Datum: x from the mid-plane, y rearward from the motors' front faces, z up from the hull floor.

- Carries two 22 mm gearmotors in a pipe crawler and holds their bevel pinions in mesh.
- Motor axes: x ±11.5, z 22. Each face has a 14 mm pilot, 1.5 mm long, and three M2 threads on a 19 mm circle.
- Each pinion has an 8 x 14 x 4 bearing next to the pilot, and a 3 mm nose at y 12 to 16 that needs a bush of 4.5 mm outside.
- The driven axles lie at y 21.5, z 22; their bevel wheels, 30.4 mm across, begin 15.2 mm from the mid-plane.
- Torque per pinion: 1.5 N m, 2 N m at peak, at a mean tooth radius of 5 mm.
- A circuit-board carrier rests on top at z 38 and sheds heat through this part.
- The bay is 48 mm wide at the motors' faces and 43 mm from y 10. A 2.5 mm cable passes low down at x -18.
- Dry air. 200 a year.

At peak the teeth push with 2 N m / 5 mm = 400 N. Held only at the gearhead, the pinion would bend away from its wheel, so I support it on both sides of the teeth from one block of 6061, milled in one piece.

The front wall is 5.5 mm thick: 1.5 for the motor's pilot and 4 for the bearing, both in one 14 mm bore, which lines them up. Behind it two posts, 4 mm thick, hold the nose bushes and just fit between the bevel wheels. They stand on a foot 29.6 mm wide.

Four M3 screws hold the foot down, and two 4 mm dowels 14 mm apart fix the mesh, so the bracket returns to the same place after a repair. The motor screws are countersunk from behind. Above, the wall is 45 mm wide to back both motors; lower down it narrows to the foot's width and lets the cable past. Two M3 threads in its top edge clamp the carrier for heat.

The part in CadQuery (millimetres):

```python
"""Motor bracket, in the crawler's coordinates: the motors' front faces are at y = 182.5, and the hull floor is at z = 23."""

from math import cos, radians, sin, tan
import cadquery as cq

LEFT, RIGHT = 1, -1
SIDES = (LEFT, RIGHT)
COARSE = {3: 0.5}
CLEAR = {2: 2.4, 3: 3.4}
SUNK_HEAD = {2: 4.5}
LEAD_IN = 0.3


def polar(r, angle):
    return r * cos(radians(angle)), r * sin(radians(angle))


TYRE_R = 45
AXLE_Z = TYRE_R
MOTOR_X = 11.5
HOLD_Z = 23
MOTOR_FACE = 182.5
MOTOR_PCD = 19
MOTOR_SCREW_ANGLES = (90, 210, 330)
PILOT_D = 14
PILOT_L = 1.5
PINION_BEARING_W = 4
NOSE_BUSH_D = 4.5
BRACKET_X, BRACKET_T, BRACKET_TOP, FOOT_X, FOOT_T, FOOT_END = 22.5, PILOT_L + PINION_BEARING_W, 61, 14.8, 5.5, 219
BRACKET_BACK, FOOT_TOP = MOTOR_FACE + BRACKET_T, HOLD_Z + FOOT_T
SHOULDER_Z, SHOULDER_R = 34.5, 3.2
POST_X, POST_Y, POST_TOP = 6.5, (194.5, 198.5), AXLE_Z + 4.5
BRACKET_SCREWS, BRACKET_DOWELS = [(s * 7, y) for s in SIDES for y in (203, 214)], [(0, 201.5), (0, 215.5)]
CARRIER_SCREWS = [(s * 6, MOTOR_FACE + BRACKET_T / 2) for s in SIDES]
MOTOR_SCREWS = [(s * MOTOR_X + u, v) for s in SIDES for u, v in (polar(MOTOR_PCD / 2, a) for a in MOTOR_SCREW_ANGLES)]

# Wall, with rounded inner corners under its shoulders
bracket = (
    cq.Workplane("XZ", origin=(0, MOTOR_FACE, 0))
    .polyline([
        (FOOT_X, HOLD_Z), (FOOT_X, SHOULDER_Z), (BRACKET_X, SHOULDER_Z), (BRACKET_X, BRACKET_TOP),
        (-BRACKET_X, BRACKET_TOP), (-BRACKET_X, SHOULDER_Z), (-FOOT_X, SHOULDER_Z), (-FOOT_X, HOLD_Z),
    ])
    .close()
    .extrude(-BRACKET_T)
    .edges(cq.selectors.BoxSelector(
        (-FOOT_X - 1, MOTOR_FACE, SHOULDER_Z - 1), (FOOT_X + 1, BRACKET_BACK, SHOULDER_Z + 1)))
    .fillet(SHOULDER_R)
)

# Foot
bracket = bracket.union(
    cq.Workplane("XY", origin=(0, (BRACKET_BACK + FOOT_END) / 2, HOLD_Z))
    .rect(2 * FOOT_X, FOOT_END - BRACKET_BACK)
    .extrude(FOOT_T)
)

# Posts
bracket = bracket.union(
    cq.Workplane("XY", origin=(0, sum(POST_Y) / 2, FOOT_TOP))
    .pushPoints([(s * (POST_X + FOOT_X) / 2, 0) for s in SIDES])
    .rect(FOOT_X - POST_X, POST_Y[1] - POST_Y[0])
    .extrude(POST_TOP - FOOT_TOP)
)

# Pinion bearing seats
bracket = (
    bracket.copyWorkplane(cq.Workplane("XZ", origin=(0, MOTOR_FACE, AXLE_Z)))
    .pushPoints([(s * MOTOR_X, 0) for s in SIDES])
    .cskHole(PILOT_D, PILOT_D + 2 * LEAD_IN, 90, BRACKET_T)
)

# Nose bush seats
bracket = (
    bracket.copyWorkplane(cq.Workplane("XZ", origin=(0, POST_Y[0], AXLE_Z)))
    .pushPoints([(s * MOTOR_X, 0) for s in SIDES])
    .cskHole(NOSE_BUSH_D, NOSE_BUSH_D + 2 * 0.2, 90, POST_Y[1] - POST_Y[0])
)

# Motor screws, sunk in the back of the wall
bracket = (
    bracket.copyWorkplane(cq.Workplane("ZX", origin=(0, BRACKET_BACK, AXLE_Z)))
    .pushPoints([(z, x) for x, z in MOTOR_SCREWS])
    .cskHole(CLEAR[2], SUNK_HEAD[2], 90, BRACKET_T)
)

# Foot screws
bracket = (
    bracket.copyWorkplane(cq.Workplane("XY", origin=(0, 0, FOOT_TOP)))
    .pushPoints(BRACKET_SCREWS)
    .hole(CLEAR[3], FOOT_T)
)

# Foot dowels, reamed from below
bracket = (
    bracket.copyWorkplane(cq.Workplane("YX", origin=(0, 0, HOLD_Z)))
    .pushPoints([(y, x) for x, y in BRACKET_DOWELS])
    .cskHole(4.03, 4.03 + 2 * LEAD_IN, 90, FOOT_T)
)

# Carrier screws: M3 threads, each with its pilot drill's point
TAP_R, TAP_DEPTH = 3 / 2, 5.8
DRILL_R, DRILL_DEPTH = (3 - COARSE[3]) / 2, TAP_DEPTH + 1.5 * COARSE[3] + 0.15
tapped = (
    cq.Workplane("XZ")
    .polyline([
        (0, 0), (TAP_R, 0), (TAP_R, -TAP_DEPTH), (DRILL_R, -TAP_DEPTH),
        (DRILL_R, -DRILL_DEPTH), (0, -DRILL_DEPTH - DRILL_R * tan(radians(20))),
    ])
    .close()
    .revolve(360, (0, 0), (0, 1))
)
for x, y in CARRIER_SCREWS:
    bracket = bracket.cut(tapped.translate((x, y, BRACKET_TOP)))

result = bracket
```
